The welded floor frame of a motion platform has four rectangular bays, each 875 mm along the long rail and 755 mm along the side rail, and each needs a member running corner to corner to keep the frame square. Taking the corner where the long rail meets the middle tube as zero, it runs from there to the far corner, where the side rail meets the cross tube. Both ends must land wholly on the two rails, not on the middle and cross tubes. The rails are 50 mm high, and plates and bosses are welded across the top, so it must finish level with them. The frame lies on a concrete floor indoors. Allow for one leg's full thrust, 11.5 kN, along the member. We need 120 a year.

The member has to be 50 mm high and carry 11.5 kN end to end, so I take 50 × 30 rectangular tube in S355, standing on its narrow side. A 2 mm wall gives about 294 mm² of steel and 39 MPa. Buckling sideways over 1,125 mm needs about 70 kN, so a thicker wall would only add weight.

One edge of the tube lies exactly on the bay's diagonal, at 40.8 degrees to the long rail, and the tube's width falls to one side of it. Each end therefore starts at the corner and lands only on its rail.

The two ends are sawn at 49.2 and 40.8 degrees from square, which lays them flat on the rails for welding. The section is the same either way up, so one cut piece, turned over, fits all four bays.

The part in build123d (millimetres):

```python
"""Base diagonal.

x runs along the tube. Zero is the middle of its end on the long rail, at half height: 23 mm along the rail from the corner where the rail meets the middle tube.
"""

import math
from build123d import *

BASE_W = 1840
BASE_D = 1600
TUBE_W, TUBE_R = 30, 4
BASE_H, BASE_WALL = 50, 2
BASE_RAIL_WALL = 4  # of the frame's four outer rails, not of this tube
INSIDE_X, INSIDE_Y = BASE_W / 2 - TUBE_W, BASE_D / 2 - TUBE_W
DIAMOND_ANGLE = math.degrees(math.atan2(INSIDE_Y - TUBE_W / 2, INSIDE_X - TUBE_W / 2))
BRACE_FOOT, BRACE_ANGLE = 495, 50
TOP_R, TOP_SIDE, TOP_H = 720, 362, 60
TOP_WALL, TUBE_CAP_T = 3, 3


def brace(foot, angle):
    """Start and length of a tube from the long rail to the side rail, whose inner edge starts at x = foot."""
    a = math.radians(angle)
    start = foot + TUBE_W / 2 / math.sin(a)
    return Pos(start, -INSIDE_Y, 0) * Rot(0, 0, angle), (INSIDE_X - start) / math.cos(a)


DIAMOND_PLACE, DIAMOND_L = brace(TUBE_W / 2, DIAMOND_ANGLE)
BRACE_PLACE, BRACE_L = brace(BRACE_FOOT, BRACE_ANGLE)
RAIL_END = (Rot(0, 0, -60) * Pos(TOP_SIDE / 2 - TUBE_W / 2 / math.sin(math.radians(60)), TUBE_W - TOP_R)).position
TUBES = {
    "base_long_rail": (BASE_H, BASE_RAIL_WALL, BASE_W - TUBE_W, 45, -45),
    "base_side_rail": (BASE_H, BASE_RAIL_WALL, BASE_D - TUBE_W, 45, -45),
    "base_spine": (BASE_H, BASE_WALL, 2 * INSIDE_Y, 0, 0),
    "base_cross_tube": (BASE_H, BASE_WALL, INSIDE_X - TUBE_W / 2, 0, 0),
    "base_diagonal": (BASE_H, BASE_WALL, DIAMOND_L, DIAMOND_ANGLE - 90, DIAMOND_ANGLE),
    "base_corner_brace": (BASE_H, BASE_WALL, BRACE_L, BRACE_ANGLE - 90, BRACE_ANGLE),
    "top_short_rail": (TOP_H, TOP_WALL, TOP_SIDE - 2 * TUBE_CAP_T, 0, 0),
    "top_long_rail": (TOP_H, TOP_WALL, -2 * RAIL_END.X, -30, 30),
}


def tube(height, wall, length, start, end):
    with BuildPart() as piece:
        with BuildSketch(Plane.YZ.offset(-TUBE_W)):
            RectangleRounded(TUBE_W, height, TUBE_R)
            inside = TUBE_W - 2 * wall, height - 2 * wall
            if wall < TUBE_R:
                RectangleRounded(*inside, TUBE_R - wall, mode=Mode.SUBTRACT)
            else:
                Rectangle(*inside, mode=Mode.SUBTRACT)
        extrude(amount=length + 2 * TUBE_W)
        split(bisect_by=Plane((0, 0, 0), z_dir=(1, -math.tan(math.radians(start)), 0)))
        split(bisect_by=Plane((length, 0, 0), z_dir=(-1, math.tan(math.radians(end)), 0)))
    return piece.part


result = tube(*TUBES['base_diagonal'])
```
